Outboard in the wing of our target drone, one spar ends and another carries on. A rib must pass the load across, and support the aileron servo's housing.

Measure from the axis of the ending spar, an 18 mm tube. The tip spar, 14 mm, lies 25 mm ahead and 11 mm lower. In a 4.5 g pull-up it presses on the rib with about 150 N. The servo housing is glued to the inboard face, from 61 to 159 mm behind the datum. The aileron's hinge spar crosses behind the rib, its front face 174 mm behind.

At the outboard face, the leading edge is 190.6 mm ahead and the trailing edge 260 mm behind. The profile has NACA four-digit thickness, 30 mm above and 18 mm below a chord line 11 mm under the datum. Skins are 1.2 mm; glass tape takes the first 14 mm. 120 a year, sometimes soaked in sea water.

Load passes from one tube to the other through the wood between them, across an upright section as high as the rib, 44 mm. The holes, 18.2 and 14.2 mm, are 27.3 mm apart at their centres and leave 11 mm. That 11 mm lies along the load's path and is not the section's height. In 4 mm plywood, 1.5 × 150 N over 44 × 4 mm is 1.3 MPa in shear, where birch plywood bears about 9 MPa. The 25 mm between the axes also bends the rib, with up to 3.75 N m: 4.4 MPa beside the larger hole, where it bears about 20 MPa even across the face grain. So 4 mm is enough.

Birch plywood is cut by laser, varnished, and bonded to tubes, skins and housing. The edge lies 1.35 mm inside the outer skin surface, to leave room for skin and glue, and is drawn to the smaller outboard face because the cut is square.

Both ends are cut upright. The front stops 14.5 mm behind the leading edge to let the tape pass. The rear stops 0.2 mm short of the hinge spar, which gives a glue line there. Behind the tubes the web stays whole to back the servo housing. One 20 mm lightening hole fits ahead of them.

The part in build123d (millimetres):

```python
"""Servo rib in side view: x forward and y up, from the aircraft's nose. The ending spar's axis, the brief's datum, is at (-1490, 25)."""

import math
from build123d import *

UPPER, LOWER = 1, -1
DATUM, CLIMB, POD_DROP = (1241, 0, 1785), 20, 2
WING_Z, WING_DROOP = 30, 1.2
AIR = Pos(DATUM) * Rot(0, -CLIMB, 0)
POD = AIR * Rot(0, POD_DROP, 0)
BOND = 0.12
PLY = 6
PLY_THIN = 4
WING_APEX, WING_SWEEP, WING_TE = -822, 32, -1750
NOTCH = ((50, -1625), (200, WING_TE))  # the trailing edge runs forward to the engine
WING_TIP = 1060
WING_DEPTH = {UPPER: (58, 19), LOWER: (34, 12)}  # from the chord plane, at the centre line and at the tip
SKIN = 1.2
SPAR_Z = 25
MAIN_SPAR_X = -1310
REAR_SPAR_X = -1490
MAIN_SPAR_D = 25
REAR_SPAR_D = 18
LOOM_X, LOOM_Z, LOOM_D = -1522, 28, 12
TIP_SPAR_X, TIP_SPAR_Z, TIP_SPAR_TUBE = -1465, 14, (14, 1)
TAPE_REACH = 14
WING_BOLT = (-1200, -13)  # x and z on the pod
SKID_X = -1157
SKID_Y = 180
SKID_T = 8
SKID_BOLTS = 50
AILERON_X = -1680
AILERON_Y = 570
AILERON_L = 375
BOOM_Y = 377
HOUSING_PAD = 31
FLAP_EDGE = 0.6
COVE_LIP = 6
RIBS = {"Root rib": (138, PLY), "Skid rib": (SKID_Y + SKID_T / 2, PLY), "Inner boom rib": (BOOM_Y - HOUSING_PAD - PLY_THIN, PLY_THIN),
        "Outer boom rib": (BOOM_Y + HOUSING_PAD, PLY_THIN), "Bay rib": (AILERON_Y - 2 - PLY_THIN, PLY_THIN), "Servo rib": (760, PLY_THIN),
        "Aileron rib": (854, PLY_THIN), "Outer rib": (AILERON_Y + AILERON_L + 2, PLY_THIN)}
MAIN_SPAR_END = sum(RIBS["Bay rib"]) + 6
REAR_SPAR_END = sum(RIBS["Servo rib"]) + 6


def point(place, *at):
    """A point of a frame, in the frame above it."""
    return (place * Pos(*at)).position


def seen(place, spot):
    """A point of the frame above, in this frame."""
    return (place.inverse() * Pos(spot)).position


def steps(first, last, count):
    return [first + (last - first) * k / count for k in range(count + 1)]


def tan(degrees):
    return math.tan(math.radians(degrees))


def closed(*runs):
    """A wire through runs of points: a run of several is a curve, and straight lines link the runs."""
    edges = [Edge.make_spline(run, parameters=list(range(len(run)))) for run in runs if len(run) > 1]
    edges += [Edge.make_line(a[-1], b[0]) for a, b in zip(runs, runs[1:] + runs[:1]) if (a[-1] - b[0]).length > 1e-6]
    return Wire(edges)


def wing_le(y):
    return WING_APEX - y * tan(WING_SWEEP)


def wing_te(y):
    (y0, x0), (y1, x1) = NOTCH
    return max(x1, x0 + (x1 - x0) * (y - y0) / (y1 - y0))


def wing_point(s, y, face):
    """NACA four-digit thickness, deeper above than below, with a blunt trailing edge; s is the root of the share of the chord."""
    root, tip = WING_DEPTH[face]
    full = 2.969 * s - 1.26 * s ** 2 - 3.516 * s ** 4 + 2.843 * s ** 6 - 1.036 * s ** 8
    return Vector(wing_le(y) + (wing_te(y) - wing_le(y)) * s * s, y, face * ((root + (tip - root) * y / WING_TIP) * full + FLAP_EDGE * s * s))


def wing_z(x, y, face):
    share = (x - wing_le(y)) / (wing_te(y) - wing_le(y))
    return wing_point(math.sqrt(min(max(share, 0), 1)), y, face).Z


def wing_run(y, face, inset=0.0):
    """Points of one face from the leading edge to the trailing edge, that far inside the surface."""
    run = []
    for s in steps(0, 1, 18):
        here = wing_point(s, y, face)
        normal = (wing_point(s + 1e-4, y, face) - wing_point(s - 1e-4, y, face)).cross(here - wing_point(s, y - 0.1, face)).normalized() * -face
        run.append(here - Vector(normal.X, 0, normal.Z) * (inset / (normal.X ** 2 + normal.Z ** 2)))
    return run


def chord_plane_z(y):
    return WING_Z - y * tan(WING_DROOP)


name = "Servo rib"

inner, thickness = RIBS[name]
outer, level = inner + thickness, chord_plane_z(inner + thickness / 2)
runs = [[Vector(p.X, level + p.Z - face * max(0, face * (wing_z(p.X, outer, face) - wing_z(p.X, inner, face))))
         for p in wing_run(outer, face, SKIN + BOND + 0.03)[:18]] for face in (UPPER, LOWER)]
nose, holes = runs[0][0].X, []
if outer < MAIN_SPAR_END:
    holes += [(MAIN_SPAR_X, SPAR_Z, MAIN_SPAR_D + 0.2), (LOOM_X, LOOM_Z, LOOM_D)]
if outer < REAR_SPAR_END:
    holes += [(REAR_SPAR_X, SPAR_Z, REAR_SPAR_D + 0.2)]
if inner >= RIBS["Bay rib"][0]:
    holes += [(TIP_SPAR_X, TIP_SPAR_Z, TIP_SPAR_TUBE[0] + 0.2)]
if name == "Root rib":
    holes += [(*tuple(seen(AIR, point(POD, WING_BOLT[0], 0, WING_BOLT[1])))[::2], 8)]
if name == "Skid rib":
    holes += [(SKID_X + end * SKID_BOLTS / 2, SPAR_Z, 5.5) for end in (-1, 1)]
with BuildPart() as plate:
    with BuildSketch():
        add(Face(closed(runs[0], runs[1][::-1])))
        if name != "Root rib":
            with Locations((wing_le(outer) - TAPE_REACH - 0.5, 0)):
                Rectangle(100, 200, align=(Align.MIN, Align.CENTER), mode=Mode.SUBTRACT)  # the tape passes ahead of it
        if name in ("Servo rib", "Aileron rib"):
            with Locations((AILERON_X + COVE_LIP + 10.2, 0)):
                Rectangle(100, 100, align=(Align.MAX, Align.CENTER), mode=Mode.SUBTRACT)
        for x, z, d in holes:
            with Locations((x, z)):
                Circle(d / 2, mode=Mode.SUBTRACT)
        for x in range(round(nose) - 70, REAR_SPAR_X + 40, -62):  # lightening holes
            up, down = wing_z(x, outer, UPPER), wing_z(x, outer, LOWER)
            radius = min(round((up - down) / 2) - 12, 24)
            if radius > 6 and all(abs(x - at) > radius + d / 2 + 14 for at, _, d in holes):
                with Locations((x, round(level + (up + down) / 2))):
                    Circle(radius, mode=Mode.SUBTRACT)
    extrude(amount=thickness, dir=(0, 0, 1))

result = plate.part
```
